Inside the thin-walled tub of a swimming robot, a battery pack lies in a well and two circuit boards have to sit above it. This part holds them all in place.

Datum: centre of the pack in plan, at the height of the shoulder round the well; y toward the bow.
- Pack: 21 x 54 mm, corners R1.5. It rises 4.5 mm above the shoulder, must not be pinched hard, and comes out for replacement.
- Well: 24.5 mm wide. Tub: 32.1 mm wide inside at the shoulder, opening upward by 2° a side, and free from y = -42 to 40. Its 0.5 mm walls would welcome support.
- Boards: 30 x 25 mm centred at y = 17, and 30 x 20 mm centred at y = -23. Clipped leads stand 1 mm out below them and must stay clear of the pack.
- A balance plug, 10 x 4 x 7.5 mm, stands at (7, -36), mouth up and 2 mm above the boards' underside. It is pulled out by hand to charge.
- Light, non-conducting, unharmed by damp. Two a year.

Closed-cell foam does three jobs here: it cushions the pack, props the thin walls and takes up no water. One flat piece, cut from 7 mm sheet, is enough.

It is 33 mm wide, while the tub measures 32.1 mm at the shoulder and about 32.5 mm at the foam's top. So it is squeezed by 0.2 to 0.5 mm a side and stays put.

The window matches the pack at 21 x 54 mm and leaves 6 mm of foam on all four sides. The boards, 30 mm wide, rest 4.5 mm on each side rail. At 7 mm high they lie 2.5 mm above the pack, so the clipped leads still clear it by 1.5 mm.

A fork at the stern grips the balance plug. Its slot is 9.4 mm wide for a 10 mm plug, so each arm gives 0.3 mm, and it is open toward the stern. It holds the live contacts high above any water in the well, yet lets the plug be drawn out by hand.

The model, in FreeCAD:

```python
"""Battery cradle. Foam, pressed in between the tub's walls: it props them, cushions the battery on four sides, and carries the boards above the pack.
A fork at its stern grips the balance plug, high above the well."""

import FreeCAD as App
import Part
from FreeCAD import Vector

BATTERY_W = 21
BATTERY_L = 54
BATTERY_R = 1.5
CRADLE_W = 33
CRADLE_END = 6
CRADLE_T = 7
FORK_ARM, FORK_L, FORK_GRIP = 3, 6, 0.3  # at the cradle's stern, for the balance plug
BOARD_R = 1
XH_W = 10
XH_X = 7
CRADLE_STERN = BATTERY_L / 2 + CRADLE_END


def rounded_box(width, length, radius, x=0, y=0):
    """A block of the cradle's thickness, centred on x, y, with its upright edges rounded."""
    box = Part.makeBox(width, length, CRADLE_T, Vector(x - width / 2, y - length / 2, 0))
    return box.makeFillet(radius, [e for e in box.Edges if e.BoundBox.ZLength > CRADLE_T / 2])


cradle = rounded_box(CRADLE_W, 2 * CRADLE_STERN, BOARD_R)
fork = rounded_box(XH_W + 2 * FORK_ARM, 2 * FORK_L, BOARD_R, XH_X, -CRADLE_STERN)
cradle = cradle.fuse(fork).removeSplitter()

battery = rounded_box(BATTERY_W, BATTERY_L, BATTERY_R)
plug_w = XH_W - 2 * FORK_GRIP
plug = Part.makeBox(plug_w, FORK_L, CRADLE_T, Vector(XH_X - plug_w / 2, -CRADLE_STERN - FORK_L, 0))
cradle = cradle.cut(battery).cut(plug).removeSplitter()

result = cradle
Part.show(result)
```
